Under the deck of a rail-hung robot, each of these carries two rope wheels, 30 mm across and 12 mm wide with their running play, one at each end. With the deck's underside as datum, the wheels' common axis lies 15.7 mm below, and the two ropes run 26 mm either side of the middle, at the wheels' mid-width; a 2 mm rope guide must lie close under the wheels. One block of the two also holds a proximity sensor with holes 7 and 24 mm below the deck, and a cable clamp 24 mm below it and 10.5 mm off the middle; a rope turns through 90° with up to 101 N, indoors, and 200 blocks are needed a year.

The wheels fix the length: 2 × 26 − 12 = 40 mm between their inner faces. A 20 × 40 mm flat bar of 6061 therefore needs only sawing, drilling and tapping.

I saw it 31 mm high. The lower face then lies 0.3 mm below the wheels' rims, and the rope guide screws straight onto it.

Each wheel turns on a shoulder screw in an M6 thread, 12.5 mm deep, in the block's end. A rope of 101 N turned through 90° pulls 143 N only 6 mm from that face, so the thread is lightly loaded. Two M4 threads above take the deck's screws, and two M3 threads below, on the same 28 mm spacing, take the guide's.

The sensor's and clamp's threads go into every block. One drilling jig and one stock item then serve both places.

CAD program (CadQuery, mm):

```python
"""Sheave block. Its lower face is z = 0, and the deck's underside z = 31; DECK_Z, SHEAVE_Z and BLOCK_Z are heights in the whole robot."""

import cadquery as cq

BOTH = (-1, 1)
DECK_Z = 544
SHOULDER_L = 12
ROPE_Y = 26
SHEAVE_RIM = 30
SHEAVE_GAP = 0.7
SHEAVE_Z = DECK_Z - SHEAVE_GAP - SHEAVE_RIM / 2  # the deck is the keeper of all four sheaves
BLOCK = (20, 2 * ROPE_Y - SHOULDER_L)
BLOCK_Z = 513
BLOCK_SCREW = 14
PITCH = {3: 0.5, 4: 0.7, 6: 1}


def tapped(face, points, m, deep):
    """Blind tapped holes, with their pilot drill's cone, that go down from points on an outward-facing workplane."""
    r, pilot_r = m / 2, (m - PITCH[m]) / 2
    pilot_deep = deep + 2 * PITCH[m]
    hole = (
        cq.Workplane("XZ")
        .polyline([
            (0, 0),
            (r, 0),
            (r, -deep),
            (pilot_r, -deep),
            (pilot_r, -pilot_deep),
            (0, -pilot_deep - 0.6 * pilot_r),
        ])
        .close()
        .revolve(360, (0, 0), (0, 1))
        .val()
    )
    return face.pushPoints(points).eachpoint(lambda loc: hole.moved(loc), True)


BLOCK_H, BLOCK_UNIT_Z, CLIP_LOOP = DECK_Z - BLOCK_Z, (7, 24), 10.5
PIN_Z = SHEAVE_Z - BLOCK_Z

top = cq.Workplane("XY", origin=(0, 0, BLOCK_H))
bottom = cq.Workplane("YX")
left = cq.Workplane("XZ", origin=(0, -BLOCK[1] / 2, PIN_Z))
right = cq.Workplane("ZX", origin=(0, BLOCK[1] / 2, PIN_Z))
back = cq.Workplane("ZY", origin=(-BLOCK[0] / 2, 0, 0))
front = cq.Workplane("YZ", origin=(BLOCK[0] / 2, 0, 0))

BLOCK_HOLES = {
    "deck": tapped(top, [(0, s * BLOCK_SCREW) for s in BOTH], 4, 9),
    "guide": tapped(bottom, [(s * BLOCK_SCREW, 0) for s in BOTH], 3, 7),
    "left pin": tapped(left, [(0, 0)], 6, 12.5),
    "right pin": tapped(right, [(0, 0)], 6, 12.5),
    "sensor": tapped(back, [(z, 0) for z in BLOCK_UNIT_Z], 3, 7),
    "clip": tapped(front, [(CLIP_LOOP, BLOCK_UNIT_Z[0])], 4, 6.5),
}

block = cq.Workplane("XY").box(*BLOCK, BLOCK_H, centered=(True, True, False))
for holes in BLOCK_HOLES.values():
    block = block.cut(holes)

result = block
```
